Two small servo motors in a robot's forearm each drive a toothed belt. Each motor hangs through a window in the forearm's wall and must be shifted to tension its belt, then locked.

- Datum: the motor's axis at mid travel, on the wall's outer face; x along the belt.
- Window: 70 mm in x, 64 in y, with a notch 33 mm wide reaching to y 45.
- Wall: 8 mm thick, with M4 threads through it at x ±22, y ±41.
- Motor: 60 mm square flange, 6 mm thick, its face level with the wall's; pilot 50 x 3 mm; four 4.5 mm holes on a 70 mm circle, at 45°.
- Travel: 2.5 mm each way along x.
- A pulley turns 6.7 mm above the wall.
- Belt pull: up to 100 N, 25 mm above the wall.
- Closed, dry room.
- 800 a year, two per robot.

The pulley leaves only 6.7 mm, so the part is a flat plate, 4 mm thick, lying on the wall over the window. The motor hangs under it. Its screws come from below into M4 threads tapped through the plate, and nothing stands up beneath the pulley.

The plate is 96 mm long in y and bears on 16 mm of wall beyond each side of the window, or 3 mm at the notch. In x it is 66 mm. Four slots, 4.5 mm wide, give the 2.5 mm each way. They stand beside the notch, on solid wall.

Four M4 screws clamp with about 3 kN each. Even at a friction of 0.1 they hold 1.2 kN, against 100 N of belt pull.

Mild steel gives the 4 mm threads enough strength. Laser cutting makes outline, slots and the 50.4 mm pilot hole in one pass; tapping and zinc plating follow.

The model, in CadQuery:

```python
"""Motor plate. It slides on its slots to tension the belt."""

import cadquery as cq

CLEARANCE = {3: 3.4, 4: 4.5, 5: 5.5, 6: 6.6, 8: 9, 10: 11}

MOTOR_60_PILOT, MOTOR_60_PCD, MOTOR_60_SCREW = 50, 70, 4
MOTOR_PLATE, MOTOR_PLATE_SCREWS, MOTOR_PLATE_SLIDE = (66, 96, 4), (22, 41), 5

width, height, thickness = MOTOR_PLATE
u, v = MOTOR_PLATE_SCREWS

result = (
    cq.Workplane("XY")
    .box(width, height, thickness, centered=(True, True, False))
    .edges("|Z")
    .fillet(3)
)

windows = cq.Workplane("XY").circle(MOTOR_60_PILOT / 2 + 0.2).extrude(thickness)

slots = (
    cq.Workplane("XY")
    .rarray(2 * u, 2 * v, 2, 2)
    .slot2D(MOTOR_PLATE_SLIDE + CLEARANCE[4], CLEARANCE[4])
    .extrude(thickness)
)

WRIST_MOTOR_TAPS = (
    cq.Workplane("XY")
    .polarArray(MOTOR_60_PCD / 2, 45, 360, 4)
    .circle(MOTOR_60_SCREW / 2)
    .extrude(thickness)
)

result = result.cut(windows).cut(slots).cut(WRIST_MOTOR_TAPS)
```
